Please design the piece that hangs one rear swivel castor from the robot's base plate. Each robot has two, so 400 a year.

Take the castor's swivel axis as datum and the top of the base plate as z = 0. The castor's own plate is 60 × 60 mm, with four 6.2 mm holes on a 48 mm square, and its top must be held at z = 40. Wheel and fork sweep a radius of 41 mm as they swivel. The base plate is 6 mm aluminium with a notch 86 mm wide for the castor, and can be tapped M5 on both sides of it.

The worst load comes when the loaded robot rocks onto two castors: the floor then pushes up with 300 N, 15 mm off the axis. Floors are mopped daily.

The castor has to hang above a notch, so the piece is a hat that straddles it: 5 mm S235, laser cut, bent four times and zinc plated against mop water. The legs stand 86 mm apart inside, about 2 mm clear of the sweep on each side.

The crown is 62 mm square where the castor bolts on. Its four M5 holes are tapped straight into the sheet, which gives six threads. Legs and feet narrow to 34 mm. Each foot has two 5.5 mm holes, 61 mm out from the axis.

With the load 15 mm off centre, one foot holds 300 × 76 / 122 = 187 N. At the narrow end of the crown, 28 mm from those screws, this bends a 34 × 5 mm section to 37 N/mm², far below the steel's 235.

The part in build123d (millimetres):

```python
"""Castor bridge."""

from build123d import *

PLATE_Z, PLATE_T = 24, 6
PLATE_TOP = PLATE_Z + PLATE_T
CASTOR_ROOM = 86
BRIDGE_T, BRIDGE_FOOT, BRIDGE_WIDTH, BRIDGE_LEG = 5, 22, 62, 34
CASTOR_H = 70  # total height, floor to plate top
CASTOR_HX = 48  # bolt holes apart, along the plate's length
CASTOR_HY = 48  # bolt holes apart, along its width


def outline(corners):
    """A flat face through corners (u, v, radius)."""
    with BuildSketch() as sketch:
        Polygon(*[c[:2] for c in corners], align=None)
        for u, v, radius in corners:
            if radius:
                fillet(sketch.vertices().sort_by_distance((u, v, 0))[0], radius)
    face = sketch.face()
    return face if face.normal_at().Z > 0 else -face


def both_sides(half):
    """The corners of a symmetric outline from those of its +x half."""
    return (*half, *[(-u, v, r) for u, v, r in reversed(half) if u])


def prism(face, plane, start, end, grow=0):
    """A flat face, grown all round, swept along the plane's normal from start to end."""
    with BuildPart() as body:
        with BuildSketch(plane.offset(start)):
            add(face)
            if grow:
                offset(amount=grow)
        extrude(amount=end - start, dir=plane.z_dir)
    return body.part


def grid(length, width):
    return [(u * length / 2, v * width / 2) for u in (1, -1) for v in (-1, 1)]


def strip(path, t):
    """The section of a sheet of thickness t along a middle line of square bends; the inner radius is t."""
    points = [Vector(p) for p in path]
    ways = [(b - a).normalized() for a, b in zip(points, points[1:])]
    sides = []
    for hand in (1, -1):
        side = []
        for k, p in enumerate(points):
            near = ways[max(k - 1, 0):k + 1]
            q = p + sum((Vector(-w.Y, w.X) for w in near), Vector()) * (hand * t / 2)
            side.append((q.X, q.Y, 0 if len(near) < 2 else t if near[0].cross(near[1]).Z * hand > 0 else 2 * t))
        sides += side[::hand]
    return outline(sides)


BRIDGE_TOE = CASTOR_ROOM / 2 + BRIDGE_T + BRIDGE_FOOT
BRIDGE_SCREWS = grid(2 * BRIDGE_TOE - 18, BRIDGE_LEG - 16)


def bridge_path():
    leg, low, high = (CASTOR_ROOM + BRIDGE_T) / 2, BRIDGE_T / 2, CASTOR_H - PLATE_TOP + BRIDGE_T / 2
    return [(-BRIDGE_TOE, low), (-leg, low), (-leg, high), (leg, high), (leg, low), (BRIDGE_TOE, low)]


half = [(BRIDGE_WIDTH / 2, BRIDGE_WIDTH / 2, 6), (CASTOR_ROOM / 2 - 10, BRIDGE_LEG / 2, 4), (BRIDGE_TOE + 5, BRIDGE_LEG / 2, 0)]
with BuildPart() as bridge:
    add(prism(strip(bridge_path(), BRIDGE_T), Plane.XZ, -50, 50))
    add(prism(outline(both_sides([*half, *[(x, -y, r) for x, y, r in half[::-1]]])), Plane.XY, -1, 60), mode=Mode.INTERSECT)
    with GridLocations(CASTOR_HX, CASTOR_HY, 2, 2):
        Hole(2.5, 60)
    with Locations(*BRIDGE_SCREWS):
        Hole(2.75, 10)

result = bridge.part
```
